- Suspension arm of a four-wheeled field robot. The same arm must serve above and below the axle, left and right.
- Datum: the hinge axis, at mid-thickness of the arm.
- Hinge: a 10 mm pin between two frame plates 104 mm apart, in flanged polymer bushes (12 mm outside, 12 mm long, 1 mm flange). About 0.6 mm of end play.
- Outer end, 190 mm from the hinge: a spherical bearing, 22 mm outside, 7 mm wide, axis upright. A collar and a washer, each of 16 mm diameter, clamp its ball between them.
- Damper, 95 mm from the hinge: an eye 23 mm wide and 24 mm across. It turns on a sleeve 24 mm long, which an M8 bolt parallel to the hinge clamps in the arm.
- Swings 5° down and 8° up.
- Worst load: 1,200 N upward at the spherical bearing, held by the damper, when the robot is strapped down on a trailer.
- Mud and stones. 80 a year.

The load bends the arm most at the damper bolt: 1,200 N × 95 mm = 114 N m. At that section two walls of 13 mm each, 18 mm high and pierced by the 8.2 mm bolt hole, leave about 1,270 mm³. That makes 90 MPa, comfortable for 6061-T6.

It is milled from plate in two set-ups, with no forging die to pay for at 80 a year.

The hinge end is a fork of two legs, 101.4 mm over its faces. With two 1 mm flanges this leaves the 0.6 mm of play. One 12 mm bore runs through both legs in line.

The damper eye and its sleeve stand in a 24.1 mm window, so the bolt has only 0.1 mm to close before it grips the sleeve. The narrower eye stays free to turn.

The spherical bearing is pressed in from one face against a shoulder, and a snap ring groove secures it. The shoulder's 20 mm bore lets the 16 mm washer through. A 16 x 46 mm slot beyond the damper removes metal where the bending has dropped.

The part in OpenSCAD (millimetres):

```openscad
// Wishbone. The pin lies along X, the ball joint is pressed in from below, between a shoulder and a snap ring.

$fn = 96;

eps = 0.01;
LEAD = 0.5;  // lead-in chamfer
ARM_L = 190;
ARM_T = 18;
ARM_HALF = 50.7;
ARM_WAIST = 25;
ARM_TIP = 17;
BUSH_D = 12;
UNIBALL_OD = 22;
UNIBALL_W = 7;
RING_GROOVE = [22.6, 1.1];  // diameter, width
UNIBALL_SEAT = UNIBALL_OD - 0.035;
DAMPER_ON_ARM = 95;
EYE_W = 24;
EYE_HOLE = 8.2;

// Right half of the outline: x, y, corner radius
ARM_SIDE = [
    [12, 66, 7],
    [35, 12, 7],
    [35, -10, 1],
    [ARM_HALF, -10, 1],
    [ARM_HALF, 14, 7],
    [ARM_WAIST, DAMPER_ON_ARM - 14, 7],
    [ARM_WAIST, DAMPER_ON_ARM + 16, 7],
    [ARM_TIP, ARM_L - 30, 7],
    [ARM_TIP, ARM_L, 0]
];

// A closed outline from its right half.
function both_sides(half) = concat(
    half,
    [for (i = [len(half) - 1 : -1 : 0]) [-half[i][0], half[i][1], half[i][2]]]
);

function xy(p) = [p[0], p[1]];
function unit(v) = v / norm(v);

// The arc that rounds corner c between its neighbours a and b.
function corner(a, c, b, r) =
    r == 0 ? [c] :
    let (
        u = unit(a - c),
        v = unit(b - c),
        angle = acos(u * v),
        centre = c + unit(u + v) * r / sin(angle / 2),
        start = c + u * r / tan(angle / 2) - centre,
        from = atan2(start[1], start[0]),
        turn = (u[0] * v[1] - u[1] * v[0] < 0 ? 1 : -1) * (180 - angle),
        steps = max(2, ceil(abs(turn) * $fn / 360))
    )
    [for (i = [0 : steps])
        centre + r * [cos(from + turn * i / steps), sin(from + turn * i / steps)]];

module outline(points) {
    n = len(points);
    polygon([
        for (i = [0 : n - 1])
            each corner(xy(points[(i + n - 1) % n]), xy(points[i]),
                        xy(points[(i + 1) % n]), points[i][2])
    ]);
}

module rectangle_rounded(w, h, r) {
    offset(r = r) square([w - 2 * r, h - 2 * r], center = true);
}

module slot(length, w) {
    hull()
        for (s = [-1, 1])
            translate([0, s * (length - w) / 2]) circle(d = w);
}

module plan() {
    difference() {
        union() {
            outline(both_sides(ARM_SIDE));
            translate([0, ARM_L]) circle(ARM_TIP);
        }
        translate([0, DAMPER_ON_ARM - 1]) rectangle_rounded(EYE_W + 0.1, 38, 5.5);
        translate([0, 145]) slot(46, 16);
    }
}

module uniball_bore() {
    translate([0, 0, -ARM_T / 2 - eps])
        cylinder(d = UNIBALL_SEAT, h = (ARM_T + UNIBALL_W) / 2 + eps);
    translate([0, 0, -ARM_T / 2 - eps])
        cylinder(d = UNIBALL_OD - 2, h = ARM_T + 2 * eps);
    translate([0, 0, -UNIBALL_W / 2 - RING_GROOVE[1]])
        cylinder(d = RING_GROOVE[0], h = RING_GROOVE[1]);
    // A 90 degree chamfer at the mouth
    translate([0, 0, -ARM_T / 2 - eps])
        cylinder(r1 = UNIBALL_SEAT / 2 + LEAD + eps, r2 = UNIBALL_SEAT / 2, h = LEAD + eps);
}

module cross_drill(y, d, length) {
    translate([0, y, 0])
        rotate([0, 90, 0])
            cylinder(d = d, h = length + 2 * eps, center = true);
}

difference() {
    linear_extrude(height = ARM_T, center = true) plan();
    translate([0, ARM_L, 0]) uniball_bore();
    cross_drill(0, BUSH_D, 2 * ARM_HALF);
    cross_drill(DAMPER_ON_ARM, EYE_HOLE, 2 * ARM_WAIST);
}
```
